If the battery dies while a gripper holds something, the wearer presses this part with a fingertip of the other hand. It pushes in a sprung pin that frees the drive's brake.

Datum: the part's pivot, 4 mm above the gripper's cover; X along the part.

- Pivot: 2 mm steel pin.
- Brake pin: 2 mm, rounded end, under X = 14 mm. At rest its end stands 2.5 mm above the cover. It must go in by 1.2 mm, and its spring returns the part.
- Finger: presses at about X = 22 mm with up to 30 N.
- A guard rim surrounds it, 3 mm above the pivot: a slot 8.4 mm wide from X = -6.5, widening round the finger and ending at X = 31. The part must lie below the rim, so that knocks do not free the grip.
- Both ends of its travel must be stopped by the cover.
- 100 a year, without a mould.

The part is a small beam with a hub and a heel, printed in PA12 powder because a mould would not pay.

It is 8 mm wide to suit the slot and 3 mm thick. The arm's top then lies 1.5 mm below the rim, and the hub's 0.5 mm. Pressing with 30 N at 22 mm bends it over the brake pin at 14 mm: 30 x 8 = 240 N mm on 12 mm³, or 20 MPa, under half of what the nylon bears.

The travel sets itself. The arm reaches 29 mm from the pivot, and its underside is 2.5 mm above the cover, so its end lands after 5°. At the brake pin that is 14 x sin 5° = 1.2 mm.

Behind the pivot a heel stands down 4 mm to the cover. It stops the return stroke, and the arm lies level at rest. The hub is 5 mm across with a 2.2 mm hole, free on its pin.

The model, in OpenSCAD:

```openscad
/* Release lever. Pressed against the cover, it pushes the reducer's sprung pin in by 1.2 and frees the grip; its heel is the rest stop.

The origin is the pivot. The part is drawn upside down: the cover lies toward +Z. */

$fn = 96;

BOARD_COVER_FACE = 29.5;
RELEASE_Z = -33.5;
RELEASE_LENGTH = 28;
RELEASE_W = 8;
RELEASE_T = 3;
RELEASE_PIN = 2;
RELEASE_HEEL = 6;


function both(half) = [-half, half];

module patch(xs, ys, r) {
    translate([xs[0] + r, ys[0] + r])
        offset(r = r)
            square([xs[1] - xs[0] - 2 * r, ys[1] - ys[0] - 2 * r]);
}

module lever() {
    rotate([90, 0, 0])
        linear_extrude(height = RELEASE_W, center = true)
            difference() {
                union() {
                    circle(r = 2.5);
                    patch([-RELEASE_HEEL, RELEASE_LENGTH + 1], both(RELEASE_T / 2), 1);
                    patch([-RELEASE_HEEL, -3.5], [0, -BOARD_COVER_FACE - RELEASE_Z], 0.5);
                }
                circle(r = RELEASE_PIN / 2 + 0.1);
            }
}

lever();
```
